Ten identical hinge points on a floor scrubber, in its lifting linkages and its tank hinges, each need a pin that a mechanic can draw out. In the linkages, measured from mid-length, two 6 mm plates stand between 80 and 86 mm on either side, with 12.3 mm holes; just inside them, from 70.5 to 79.5 mm, swing two links with plastic bushes of 12.1 mm bore. In the tank hinges two 3 mm ears on either side, also with 12.3 mm holes, stand between 79.5 and 86 mm. The design load, when the brush deck strikes a sill squarely, is 3,000 N across the pin, shared by both ends. Dirty water and detergent reach it daily. The yearly need is 4,000.

Each end carries 1,500 N from the link's middle to the plate's middle, 8.5 mm away. That bends a 12 mm pin with 12.8 Nm, or about 75 MPa, well within 304 stainless. Stainless also keeps a smooth surface in the plastic bushes, where rust would wear them.

At 4,000 a year the pin should need little cutting. I use bright 12 mm bar at its drawn diameter, cut and faced to 180.9 mm. The only features are a 9 mm groove near each end, 1.15 mm wide for a standard 1.1 mm retaining clip, and small end chamfers.

The grooves start 86.3 mm from the middle, which leaves 0.3 mm of play outside each plate. Beyond each groove 3 mm of bar backs the clip, 2.5 mm of it at full diameter and the rest chamfer. With a clip at both ends there is no head to forge or weld, and the pin can leave from whichever side is open.

CAD program (FreeCAD, mm):

```python
"""Pivot pin."""

import FreeCAD as App
import Part
from FreeCAD import Vector

WEB_Y = 80
WEB_T = 6
PIVOT_D = 12

d = PIVOT_D
grip = WEB_Y + WEB_T
groove = 9
width = 1.15
lead = 0.5

a, b = grip + 0.3, grip + 0.3 + width
end = b + 3

# half section: (radius, z)
profile = [
    (0, -end),
    (d / 2 - lead, -end),
    (d / 2, -end + lead),
    (d / 2, -b),
    (groove / 2, -b),
    (groove / 2, -a),
    (d / 2, -a),
    (d / 2, a),
    (groove / 2, a),
    (groove / 2, b),
    (d / 2, b),
    (d / 2, end - lead),
    (d / 2 - lead, end),
    (0, end),
]
points = [Vector(r, 0, z) for r, z in profile]
section = Part.Face(Part.makePolygon(points + points[:1]))

result = section.revolve(Vector(0, 0, 0), Vector(0, 0, 1), 360)
Part.show(result)
```
